Please design the shaft that takes belt power into a robot's wrist gear. Axial positions are in mm from the wrist's middle, outward.

From the inside it meets: a 5 × 11 × 5 bearing at 36.5 to 41.5, with a thin shim to be picked against its outer side; a wave generator at 48 to 53, with an 8 mm bore and two flats 7 apart; a hardened spacer, 12 × 10, at 53 to 56.8; and a 10 × 19 × 5 bearing at 56.8 to 61.8. That bearing sits in a fixed boss, 23 across, which rises from a plate whose face is at 55, and ends at 62.4 in a lip of 16.5 bore. A toothed pulley ring, 32 bore and 7.5 wide, runs centred at 59.5, round the boss. The outer cover allows nothing beyond 64.

Speed reaches 4,600 rpm; peak torque, with the gear's losses, is about 0.66 N m, thrust about 43 N. Annual quantity 1,500.

The pulley has to run round the bearing's boss, so the shaft ends in a cup-shaped drum. This puts the belt's middle at 59.5 and the bearing's at 59.3: the belt pulls straight on the bearing and hardly bends the shaft.

Shaft and drum are one piece of C45, turned from bar, so no joint can run out or come loose. The drum is 32.08 mm outside, knurled to grip the pressed-on pulley, and 25 inside, 1 mm clear of the boss all round. Its end web is 1 mm thick and ends at 63.8; that is enough for 0.66 N m. The annular room for the boss is milled.

The bearing's seat is ground to 10.01 mm. A 12 mm shoulder beyond it locates the shaft on the bearing's inner ring. Further in, an 8.02 mm seat with two milled flats, 6.98 apart, centres and drives the wave generator. The tip is 4.99 mm, free to slide in its bearing, with a shoulder at 42.5 for the shim. The piece is blackened.

CAD program (CadQuery, mm):

```python
"""J5 input shaft."""

import cadquery as cq

FIT, PRESS, TIGHT = 0.04, 0.08, 0.02  # half of it off the flats; on the pulley's knurled seat; on the wave generator's seat, and half of it on the bearing's
SLIDE = 0.01
SPLINE_T = 5
CUP_L = 12.5
CUP_BOSS = (27.2, 2)
CAM_BORE = 8
CAM_FLATS = 7  # across the two flats in that bore, which drive it
SHAFT_BEARING = (10, 19, 5)
TIP_BEARING = (5, 11, 5)
SHAFT_SEAL = (12, SHAFT_BEARING[1], 3)
WRIST_HALF = 40.5
COVER_T = 2
DRUM = (32, 25)
COVER_LIP = (16.5, 0.6)
LIP_GAP = 0.4
SEAL_GAP = 0.3
EDGE = 0.4

TIP_Y = WRIST_HALF + 1 - TIP_BEARING[2]
CUP_END = WRIST_HALF + CUP_L
SPLINE_Y, COVER_Y, SHAFT_SEAL_Y = CUP_END - SPLINE_T, CUP_END + COVER_T, CUP_END + 0.5
SHAFT_BEARING_Y = SHAFT_SEAL_Y + SHAFT_SEAL[2] + SEAL_GAP
SHAFT_SHOULDER, DRUM_Y = SHAFT_BEARING_Y + SHAFT_BEARING[2], COVER_Y + 0.5
TIP_SHOULDER = WRIST_HALF + CUP_BOSS[1]
DRUM_FLOOR, DRUM_END = SHAFT_SHOULDER + COVER_LIP[1] + LIP_GAP, SHAFT_SHOULDER + 2

tip_r = (TIP_BEARING[0] - SLIDE) / 2
neck_r = (CAM_FLATS - 0.2) / 2
cam_r = (CAM_BORE + TIGHT) / 2
bearing_r = (SHAFT_BEARING[0] + TIGHT / 2) / 2
shoulder_r = (SHAFT_BEARING[0] + 2) / 2
drum_r = (DRUM[0] + PRESS) / 2

# The half section as (radius, z) points, with its edges broken
section = [
    (0, TIP_Y),
    (tip_r - EDGE, TIP_Y),
    (tip_r, TIP_Y + EDGE),
    (tip_r, TIP_SHOULDER),
    (neck_r - EDGE, TIP_SHOULDER),
    (neck_r, TIP_SHOULDER + EDGE),
    (neck_r, SPLINE_Y),
    (cam_r - EDGE, SPLINE_Y),
    (cam_r, SPLINE_Y + EDGE),
    (cam_r, SHAFT_SEAL_Y),
    (bearing_r - EDGE, SHAFT_SEAL_Y),
    (bearing_r, SHAFT_SEAL_Y + EDGE),
    (bearing_r, SHAFT_SHOULDER),
    (shoulder_r, SHAFT_SHOULDER),
    (shoulder_r, DRUM_FLOOR),
    (DRUM[1] / 2, DRUM_FLOOR),
    (DRUM[1] / 2, DRUM_Y),
    (drum_r - EDGE, DRUM_Y),
    (drum_r, DRUM_Y + EDGE),
    (drum_r, DRUM_END - EDGE),
    (drum_r - EDGE, DRUM_END),
    (0, DRUM_END),
]
shaft = cq.Workplane("XZ").polyline(section).close().revolve(360, (0, 0, 0), (0, 1, 0))

# The two flats that the wave generator's bore drives on
spline = cq.Workplane("XY").workplane(offset=SPLINE_Y)
flats = (
    spline.circle(CAM_BORE).extrude(SHAFT_SEAL_Y - SPLINE_Y)
    .cut(spline.rect(CAM_FLATS - FIT / 2, 3 * CAM_BORE).extrude(SHAFT_SEAL_Y - SPLINE_Y))
)

result = shaft.cut(flats)
```
